- Links two pairs of equal bevel gears inside a headstock, and passes the boring spindle's power feed from a vertical shaft to a feed screw.
- The two apexes lie 334 mm apart on the shaft's axis.
- Seen from each apex, a bevel gear's hub takes 31 to 66 mm, and a ball bearing 66 to 82. All have 30 mm bores; the gears have keyways for 8 x 7 keys.
- Shaft and bearings go in together from one side, through a 62 mm bore. The gears are put on inside the housing.
- 98 N m at most, either way, up to 283 rpm. Each gear pushes away from its apex.
- The ends must stay 20 mm clear of the apexes.
- Oil mist; 20 needed a year.

Both gears push toward the shaft's middle with the same force. A 36 mm collar between the bearings lets these pushes meet inside the shaft, so the housing hardly feels them. The collar is 170 mm long, which sets the bearings' distance, and passes the 62 mm bore easily.

On each side follows a 30.015 mm journal, 56 long, for bearing and gear. A circlip 31 mm from the apex keeps the gear from creeping out, and 3.4 mm of shaft behind the groove backs it. The ends then stay 26 mm from the apexes.

The shaft is the same from either end, key seats included, so it can't be fitted the wrong way round.

Torsion is 16 x 98,000 / (π x 30³) = 18 N/mm², perhaps twice that at the key seats. Bending is more: at their mean radius of 34 mm the teeth push with 98,000 / 34 = 2,880 N, 40 mm outside the bearing's middle. That makes 115 N m and 32 x 115,000 / (π x 30³) = 43 N/mm², perhaps twice that at the collar's corner. Together they equal √(86² + 3 x 36²) = 106 N/mm², low enough for unhardened C45, which stands some 250 in reversed bending. At 282 mm long, almost eight times its thickness, it is turned between centres; the key seats are milled and the journals ground.

CAD program (CadQuery, mm):

```python
"""Head cross shaft. Its axis is z, and the apexes lie at z = -174 and z = 160."""

import cadquery as cq

SIDES = (-1, 1)
TIGHT = 0.015  # a shaft's excess over a pressed hub or bearing: m5
JOURNAL = 30 + TIGHT  # every hub and small bearing of the feed train
KEY_W = 8
KEY_TOP = 18
MITRE_Z = (31, 66)
MITRE_KEY = 48.5
CLIP_END = 5
UPRIGHT_X = -174
MITRE_SHOULDER = 82
Z_SCREW = (160, 1270)


def inset(span, by):
    return (span[0] + by, span[1] - by)


def key_seat(z, width=KEY_W - TIGHT):
    """The seat of a DIN 6885 key 8 x 7 x 25 in a 30 shaft, with its middle at z."""
    return (
        cq.Workplane("XY")
        .box(7, width, 25)
        .edges("|X")
        .fillet(width / 2 - 0.01)
        .translate((KEY_TOP - 7 / 2, 0, z))
    )


CLIP_FLOOR, CLIP_SLOT = 28.6, 1.6  # DIN 471: groove, slot


def clip_groove(z, side):
    """The groove of a circlip that bears on the face at z, and lies above it (side 1) or below."""
    return (
        cq.Workplane("XY", origin=(0, 0, z))
        .circle((30 + 2) / 2)
        .circle(CLIP_FLOOR / 2)
        .extrude(side * CLIP_SLOT)
    )


MITRE_SHAFT_END = MITRE_Z[0] - CLIP_END
HEAD_CROSS_X = (UPRIGHT_X, Z_SCREW[0])  # from apex to apex
HEAD_CROSS_SHOULDERS = inset(HEAD_CROSS_X, MITRE_SHOULDER)

start, end = inset(HEAD_CROSS_X, MITRE_SHAFT_END)

result = (
    cq.Workplane("XY", origin=(0, 0, start))
    .circle(JOURNAL / 2)
    .extrude(HEAD_CROSS_SHOULDERS[0] - start)
    .faces(">Z")
    .workplane()
    .circle(36 / 2)
    .extrude(HEAD_CROSS_SHOULDERS[1] - HEAD_CROSS_SHOULDERS[0])
    .faces(">Z")
    .workplane()
    .circle(JOURNAL / 2)
    .extrude(end - HEAD_CROSS_SHOULDERS[1])
    .faces("<Z or >Z")
    .edges()
    .chamfer(1)
)

for z in inset(HEAD_CROSS_X, MITRE_KEY):
    result = result.cut(key_seat(z))

for z, side in zip(inset(HEAD_CROSS_X, MITRE_Z[0]), SIDES):
    result = result.cut(clip_groove(z, side))
```
